A robot arm's first joint must stand 56 mm above a flat mounting plate. Design the base between them.
- The joint's flange has a 120 mm spigot, 3 mm deep, twelve M5 screws on a 134 mm circle that reach 11.3 mm in, and one 4 mm dowel on that circle, midway between two screws and, seen from above, 30° anticlockwise from one of the plate's pins. A sensor 112 mm across and the arm's cables hang down through the middle.
- The plate has M8 screw places on a 170 mm square, with 16 mm washers. Two 6 mm pins stand 7 mm proud, 88 mm to either side of the centre.
- Worst loads: a tilting moment of 370 N m, and 346 N m about the upright axis.
- The arm must go back to the same place after removal.
- The maker has no money for dies. 20 a year.

Tilting over a corner is worst: the bolt opposite takes about 370 / 0.24 = 1.5 kN, which is easy for M8. A block of 200 × 200 × 56 mm would weigh 6 kg, and much of it would become chips. So the foot is sand cast in A356 with 2° of draft, and only its seats, bores and holes are machined.

A square flange slopes up into a round collar of about 154 mm. The inside is bored to 142 mm for the lower 36 mm. That leaves a wall of nearly 7 mm, stressed to about 3 MPa, and a 20 mm thick top ring, deep enough for the blind M5 threads. The ring's 120 mm bore centres the joint and lets sensor and cables through.

The bolt seats are milled flat at 11 mm height. One pin enters a round hole and the other a slot, so the foot returns to its place without the two pins fighting over their spacing. With both pins on a line through the centre, it would also fit when turned by half a turn, and the arm would then swing to the wrong side. So the slot lies 10 mm off that line, on the side where the joint's dowel is. The plate's designer is asked to move the slot's pin by the same 10 mm; without that the foot would sit 3° askew and couldn't be bolted on. Turned round, the foot still drops onto both pins, but 10 mm out of place, where its 9 mm bolt holes miss the plate's screw places altogether. It can be bolted on only one way.

The model, in CadQuery:

```python
"""Foot."""

import math
import cadquery as cq

FOOT, FOOT_H, FOOT_D, FOOT_EDGE, FOOT_SLOPE_TOP, FOOT_CORNER, FOOT_BOLTS, FOOT_SEAT, FOOT_PIN_X = 200, 56, 154, 12, 27, 16, 170, 11, 88
FOOT_PIN_DEPTH, FOOT_ROOM, FOOT_WASHER = 9, (142, 36), (8.4, 16, 1.6)
FOOT_PIN_ASIDE = 10  # the slot and its pin lie so far off the line through the centre, so that the foot can be bolted on only one way
DOWEL = 4
DOWEL_IN = 6
DOWEL_PLAY = 0.1
LEAD_IN = 0.5

CIRCLE = 134  # of the screws to the housing and to the driven link
SCREW = 5
COUNT = 12
FLANGE_T = 10
SPIGOT = 120  # pilot into the driven link
SCREW_LENGTH = 16  # screws of the output
PITCH = {3: 0.5, 4: 0.7, 5: 0.8, 6: 1, 8: 1.25, 10: 1.5, 12: 1, 16: 1.5, 22: 1.5}
CLEAR = {3: 3.4, 4: 4.5, 5: 5.5, 6: 6.6, 8: 9, 10: 11}

output_seat = FLANGE_T - SCREW - 0.3
# a blind thread: deeper than the screw's reach by the tap's lead, and drilled three pitches deeper still
thread_depth = math.ceil(SCREW_LENGTH - output_seat + 1.5 * PITCH[SCREW])

bottom = cq.Workplane("XY")
seat = cq.Workplane("XY", origin=(0, 0, FOOT_SEAT))
top = cq.Workplane("XY", origin=(0, 0, FOOT_H))

# The foot's cast shape: a square flange that slopes up to the collar, with draft.
plan = cq.Sketch().rect(FOOT, FOOT).vertices().chamfer(FOOT_CORNER / 2)
turned = (
    cq.Workplane("XZ")
    .polyline([
        (0, 0),
        (1.45 * FOOT / 2, 0),
        (1.45 * FOOT / 2, FOOT_EDGE - 1),
        (FOOT_D / 2 + 1, FOOT_SLOPE_TOP),
        (FOOT_D / 2, FOOT_H),
        (0, FOOT_H),
    ])
    .close()
    .revolve(360, (0, 0), (0, 1))
)
blank = cq.Workplane("XY").placeSketch(plan).extrude(FOOT_H, taper=2).intersect(turned)

# A bore that takes a spigot, with its lead-in.
foot = (
    blank.copyWorkplane(top)
    .circle(SPIGOT / 2)
    .cutBlind(-FOOT_H)
    .faces(">Z")
    .edges(cq.selectors.RadiusNthSelector(0))
    .chamfer(LEAD_IN)
)

# The tapped circle that a cartridge's output flange is screwed to, and the hole for its dowel.
foot = (
    foot.copyWorkplane(top)
    .polarArray(CIRCLE / 2, 45, 360, COUNT)
    .circle((SCREW - PITCH[SCREW]) / 2)
    .cutBlind(-(thread_depth + 3 * PITCH[SCREW]))
    .copyWorkplane(top)
    .polarArray(CIRCLE / 2, 45, 360, COUNT)
    .circle(SCREW / 2)
    .cutBlind(-thread_depth)
    .copyWorkplane(top)
    .polarArray(CIRCLE / 2, 45 - 180 / COUNT, 360, 1)
    .circle((DOWEL + DOWEL_PLAY) / 2)
    .cutBlind(-(DOWEL_IN + 1))
)

# Bolt holes with seats for their washers.
foot = (
    foot.copyWorkplane(seat)
    .rarray(FOOT_BOLTS, FOOT_BOLTS, 2, 2)
    .circle(CLEAR[8] / 2)
    .cutBlind(-FOOT_SEAT)
    .copyWorkplane(seat)
    .rarray(FOOT_BOLTS, FOOT_BOLTS, 2, 2)
    .circle(FOOT_WASHER[1] / 2 + 0.5)
    .cutBlind(FOOT_H)
)

# The room below, and the dowel holes. The second dowel only keeps the foot from turning.
foot = (
    foot.copyWorkplane(bottom)
    .circle(FOOT_ROOM[0] / 2)
    .cutBlind(FOOT_ROOM[1])
    .copyWorkplane(bottom)
    .pushPoints([(FOOT_PIN_X, 0)])
    .circle(6 / 2)
    .cutBlind(FOOT_PIN_DEPTH)
    .copyWorkplane(bottom)
    .pushPoints([(-FOOT_PIN_X, FOOT_PIN_ASIDE)])
    .slot2D(9, 6)
    .cutBlind(FOOT_PIN_DEPTH)
)

result = foot
```
